A toy car's battery bay opens downward and needs a door that a child can't open without a tool; 100,000 are needed a year. Measure from the middle of the bay's rim, z upward into the bay: the rim is 61.5 × 39 mm outside and 59.5 × 37 inside, and the wall at y +18.5 has two slots, 6.4 wide at x ±8, from z 1.5 to 2.9. At (11.5, −12) a boss 8.2 across ends at z 2.7, with an M2.5 steel nut at z 4.1, for a 6 mm screw with a head 5 mm across and 2.1 high and a waist 1.8 mm across and 2.4 long, which must stay with the door. The door also holds up a 20 g cell, 14.6 across, lying along x at y 6 with its axis at z 9.5. A plug lies at x −24 to −2, y −15.3 to −5.1, and comes down to z 0.2. In an 0.85 m fall the cell brings 0.17 J.

The door has to hook in on one side, screw down on the other and carry the cell. I mould it in ABS as a 2 mm plate that covers the rim, with a pocket under the cell.

Two hooks, 6 mm wide, reach about 0.95 mm into the wall's slots. Under each, a window goes through the plate, so the tool's steel forms the hook from below and no slide is needed. With upright sides that steel would scuff where it shuts on the mould's other half. So the window's sides lean 3°, from 6 mm wide at the hook to 6.4 at the outside of the plate, and the hooks have 0.7°.

Ribs close under the cell would keep it from gathering speed against the door. But it lands with the car's own speed, and the door has to take its 0.17 J. Even if a 1.2 mm plate with such ribs bent over its full width, as a beam 31 mm long from hooks to screw, that would make 106 N and 54 MPa, and ABS yields at about 45. Polycarbonate alone wouldn't save it: it yields at about 60 MPa, and would see 56 over the full width but 94 over the 22 mm that the hooks span. So the door has a pocket 8 mm deep under the cell, from x −24 to 29.7 and y −2 to 14, with 0.7° of draft. The cell reaches from x −23 to 29 and has to sink in whole: beyond a shorter pocket its end would strike the plate after 2.2 mm. The pocket's floor and walls are 2 mm thick, but the wall at x 29.7 is 1 mm, so that it doesn't stand out past the rim. It all hangs 10 mm below the rim, which leaves 45 mm to the ground. In the pocket I glue a 10 mm pad of soft foam, which ends 0.2 mm under the cell. It gives 6 mm at 60 N, which takes 60 × 6 / 2 = 180 N mm, or 0.18 J. The plate is 2 mm thick for the same blow: 60 N bends it with 60 × 13 × 18 / 31 = 453 N mm, which makes 31 MPa over those 22 mm, and ABS bears that. Foam presses harder in a blow than in a slow squeeze, so choose the pad by dropping a car with a trial door from 0.85 m. The plate stays flat under the plug, which leaves it its 0.2 mm.

The screw's boss rises to z 2.7 and meets the bay's boss, so tightening doesn't bend the plate. The head is sunk 1.4 mm below the outside. Its seat is a 1.2 mm lip with a 2.0 mm hole: the M2.5 thread is driven through once, and then the 1.8 mm waist turns freely and the screw can't fall out.

The part in OpenSCAD (millimetres):

```openscad
// Battery door. z is the car's here: the bay's rim lies at BAY_FOOT, z 55.5.

$fn = 96;
eps = 0.01;

WALL = 1.2;
PLATE = 2;
HIDDEN_DRAFT = tan(0.7);
SHUT_OFF = tan(3);  // the edges of windows, where the mould's halves shut on each other
TUB_Y = 20;
BAY_X = 31;
BAY_FOOT = 55.5;
POCKET = [-24, 29.7, -2, 14];  // x from, to, y from, to: the whole cell can sink into it
POCKET_DEEP = 8;
DOOR_SCREW = [11.5, -12];
DOOR_SEAT = 57;
DOOR_THREAD = 2.5;
DOOR_SCREW_HEAD = 5;
DOOR_LIP_D = 2;
DOOR_HOOKS_X = [-8, 8];
DOOR_HOOK_Z = [57, 58.2];  // from, to

inside = TUB_Y - 1.65;
low = DOOR_HOOK_Z[0];
high = DOOR_HOOK_Z[1];

// A rectangle [x from, to, y from, to] with its edges moved inward, each by its own amount.
function inset(r, by) = [r[0] + by[0], r[1] - by[1], r[2] + by[2], r[3] - by[3]];

function all(by) = [by, by, by, by];

function ring(r, z) = [[r[0], r[2], z], [r[1], r[2], z], [r[1], r[3], z], [r[0], r[3], z]];

// A block with sloping sides between two rectangles, at z0 and z1.
module pad(r0, z0, r1, z1) {
    polyhedron(
        points = z0 < z1 ? concat(ring(r0, z0), ring(r1, z1)) : concat(ring(r1, z1), ring(r0, z0)),
        faces = [[0, 1, 2, 3], [4, 5, 1, 0], [7, 6, 5, 4], [5, 6, 2, 1], [6, 7, 3, 2], [7, 4, 0, 3]]
    );
}

// A rectangle extruded from root to tip, with draft.
module wall(r, root, tip) {
    pad(r, root, inset(r, all(abs(tip - root) * HIDDEN_DRAFT)), tip);
}

// A window in a moulding, to this rectangle at its head. Its edges lean outward to the seam;
// the seat, at the low y, has plain draft.
module opening(r, seam, head) {
    h = abs(head - seam);
    pad(inset(r, -h * [SHUT_OFF, SHUT_OFF, HIDDEN_DRAFT, SHUT_OFF]), seam, r, head);
}

// A boss or core pin, d across at its tip, with draft.
module post(d, root, tip) {
    translate([0, 0, root])
        cylinder(h = tip - root, r1 = d / 2 + (tip - root) * HIDDEN_DRAFT, r2 = d / 2);
}

difference() {
    union() {
        plate = [-BAY_X, BAY_X, 0.25 - TUB_Y, TUB_Y - 0.25];
        pad(inset(plate, all(0.8)), BAY_FOOT - PLATE, inset(plate, all(0.25)), BAY_FOOT);

        // the thin wall stays under the bay's rim
        wall(inset(POCKET, [-PLATE, -1, -PLATE, -PLATE]), BAY_FOOT, BAY_FOOT - POCKET_DEEP - PLATE);

        for (x = DOOR_HOOKS_X)
            translate([x, 0, 0])
                wall([-3, 3, inside - 1.2, inside + 1.1], BAY_FOOT - eps, high);

        translate(DOOR_SCREW)
            post(DOOR_SCREW_HEAD + 2.8, BAY_FOOT - eps, DOOR_SEAT + WALL);
    }

    // a 10 mm foam pad is glued in here
    wall(POCKET, BAY_FOOT + eps, BAY_FOOT - POCKET_DEEP);

    // the steel under the hook passes here
    for (x = DOOR_HOOKS_X)
        translate([x, 0, 0])
            opening([-3, 3, inside, TUB_Y], BAY_FOOT - PLATE - eps, low + 0.05);

    translate(DOOR_SCREW) {
        post(DOOR_SCREW_HEAD + 0.4, BAY_FOOT - PLATE - eps, DOOR_SEAT);
        rotate_extrude()
            polygon([
                [0, DOOR_SEAT - eps],
                [DOOR_THREAD / 2 + 0.1, DOOR_SEAT - eps],
                [DOOR_THREAD / 2 + 0.1, DOOR_SEAT],
                [DOOR_LIP_D / 2, DOOR_SEAT + 0.7],
                [DOOR_LIP_D / 2, DOOR_SEAT + WALL + eps],
                [0, DOOR_SEAT + WALL + eps]
            ]);
    }
}
```
